Two gear motors drive a pipe crawler through bevel pinions. This bracket holds the motors and both pinion shafts. Datum: middle of its lower front edge; x across, y to the tail, z up.

- Motors bolt on at y = 0, axes at x = ±27, z = 25: pilot 32 mm, 3 long; four M5 threads on a 42 mm circle, at 45°.
- Each pinion shaft has two 20 x 32 x 7 bearings, at y = 5.5 to 12.5 and 27.5 to 34.5. The pinion's hub, 20 across, begins at y = 37.
- The floor rib, 106 x 36, has M5 threads at x = 0 and ±48.5, y = 30, and 4 mm dowel holes at x = ±49.5, y = 8.
- Chains run beyond x = ±56.
- A brake resistor with an M3 screw at x = -32, y = 18 needs a heat sink.

Each pinion pushes up or down with 1.05 kN at y = 50. It sits in dry air. We build 40 a year.

The pinion overhangs its nearer bearing by 19 mm, and the bearings are 22 mm apart. The nearer one therefore carries 1.05 × 41 / 22 = 2.0 kN. Motor and bearings must share one line, so a single 32 mm bore takes the motor's pilot and both bearings. It is 34.5 mm deep and ends at a 1.5 mm lip with a 28 mm hole, which stops the bearing next to the pinion.

A milled block of 6061-T6, 106 x 36 x 53 mm, does this without tooling and carries the resistor's heat away. The resistor is screwed to its top.

Long screws pass through the 36 mm depth into the motors, and through the full height into the rib. The sides are notched down to an 8 mm foot, so the dowels can be driven from above. At 106 mm wide, the block clears each chain by about 3 mm.

CAD program (CadQuery, mm):

```python
"""Motor bracket. Dowelled to the belly plate. One bore seats a gear motor and the bearings of its pinion shaft."""

from math import cos, radians, sin, tan
import cadquery as cq

PITCH = {2.5: 0.45, 3: 0.5, 4: 0.7, 5: 0.8, 6: 1, 8: 1.25, 10: 1.5, 12: 1.5, 20: 1.5, 32: 1.5}
CLEAR = {2.5: 2.9, 3: 3.4, 4: 4.5, 5: 5.5, 6: 6.6, 8: 9}
LEAD_IN = 0.4
TYRE_D = 200
AXLE_Z = TYRE_D / 2
FRAME_Z = 75
RESISTOR_AT = (-32, 18)
MOTOR_X = 27
MOTOR_PILOT = 32
MOTOR_BOLT_CIRCLE = 42
BRACKET_W = 106
BRACKET_T = 36
BRACKET_H = 53
BRACKET_SCREWS = (-48.5, 0, 48.5)
BRACKET_ROW, BRACKET_LIP, BRACKET_FOOT, BRACKET_NOTCH, BRACKET_DOWELS = 30, (28, 1.5), 8, (52, 18, 12), [(49.5, 8), (-49.5, 8)]  # notch: x and y of its round end's centre, width
SIDES = (1, -1)


def circle_of(diameter, count=4, start=45):
    return [(diameter / 2 * cos(radians(start + 360 * k / count)), diameter / 2 * sin(radians(start + 360 * k / count))) for k in range(count)]


def tap(body, place, size, depth):
    """Blind threads; the tap drill goes on for two pitches and ends in its point."""
    core, end = size - PITCH[size], depth + 2 * PITCH[size]
    tool = (
        cq.Workplane("XZ", origin=place)
        .polyline([
            (0, 0), (size / 2, 0), (size / 2, -depth), (core / 2, -depth),
            (core / 2, -end), (0, -end - core / 2 / tan(radians(70))),
        ])
        .close()
        .revolve(360, (0, 0), (0, 1))
    )
    return body.cut(tool)


MOTOR_SCREWS = [(s * MOTOR_X + a, AXLE_Z - FRAME_Z + b) for s in SIDES for a, b in circle_of(MOTOR_BOLT_CIRCLE)]

seats, (x, y, width) = [(s * MOTOR_X, AXLE_Z - FRAME_Z) for s in SIDES], BRACKET_NOTCH
front = cq.Workplane("XZ")
foot = cq.Workplane("XY", origin=(0, 0, BRACKET_FOOT))
top = cq.Workplane("XY", origin=(0, 0, BRACKET_H))

bracket = (
    cq.Workplane("XY")
    .box(BRACKET_W, BRACKET_T, BRACKET_H, centered=(True, False, False))
    # motor seats
    .copyWorkplane(front)
    .pushPoints(seats)
    .circle(MOTOR_PILOT / 2)
    .cutBlind(BRACKET_LIP[1] - BRACKET_T)
    .faces("<Y")
    .edges("%CIRCLE")
    .chamfer(LEAD_IN)
    .copyWorkplane(front)
    .pushPoints(seats)
    .circle(BRACKET_LIP[0] / 2)
    .cutBlind(-BRACKET_T)
    # notches above the feet
    .copyWorkplane(foot)
    .pushPoints([(s * x, 0) for s in SIDES])
    .slot2D(2 * y + width, width, 90)
    .cutBlind(BRACKET_H)
    # motor screws
    .copyWorkplane(front)
    .pushPoints(MOTOR_SCREWS)
    .circle(CLEAR[5] / 2)
    .cutBlind(-BRACKET_T)
    # bracket screws
    .copyWorkplane(top)
    .pushPoints([(x, BRACKET_ROW) for x in BRACKET_SCREWS])
    .circle(CLEAR[5] / 2)
    .cutBlind(-BRACKET_H)
    # dowels
    .copyWorkplane(foot)
    .pushPoints(BRACKET_DOWELS)
    .circle(4.02 / 2)
    .cutBlind(-BRACKET_FOOT)
)
bracket = tap(bracket, (*RESISTOR_AT, BRACKET_H), 3, 7)

result = bracket
```
